- Protects the lower edge of a small dozer blade that scrapes earth, gravel and snow.
- Datum: the middle of the blade's lower edge, on its front face.
- The blade is 3 mm structural steel, 1000 mm wide at the edge. Each end slants inwards by about 5.5 mm over the first 36 mm.
- Its front face is flat for 40 mm from the edge, then curves.
- The blade pushes with 900 N and carries up to 15 kg.
- The strip must touch the ground before the blade does.
- 300 a year.

Gravel would soon wear away a 3 mm blade, so the strip has to meet it first. It stands 4 mm proud of the blade's edge and is made of 4 mm plate of 450 HB.

It is 40 mm wide, which puts its upper edge 36 mm up the face. It therefore lies wholly on the flat part and needs no forming. A strip more than 4 mm wider would reach the curve and stand off it.

At the proud edge it has the blade's full 1000 mm width. Its ends slant in by 6 mm to follow the blade's sides, and the corners have 2 mm radii.

It is a plain laser-cut blank without holes, stitch-welded along the blade. No screw heads then stand in the path of the soil, and the short welds put little heat into the thin blade. The price is that a worn strip has to be cut off and a new one welded on.

The model, in CadQuery:

```python
"""Wear strip."""

import cadquery as cq

BLADE_WIDE = 1000
WEAR_WIDE, WEAR_T, WEAR_PROUD = 40, 4, 4

result = (
    cq.Workplane("XY")
    .polyline(
        [
            (-WEAR_PROUD, -BLADE_WIDE / 2),
            (WEAR_WIDE - WEAR_PROUD, 6 - BLADE_WIDE / 2),
            (WEAR_WIDE - WEAR_PROUD, BLADE_WIDE / 2 - 6),
            (-WEAR_PROUD, BLADE_WIDE / 2),
        ]
    )
    .close()
    .extrude(WEAR_T)
    .edges("|Z")
    .fillet(2)
)
```
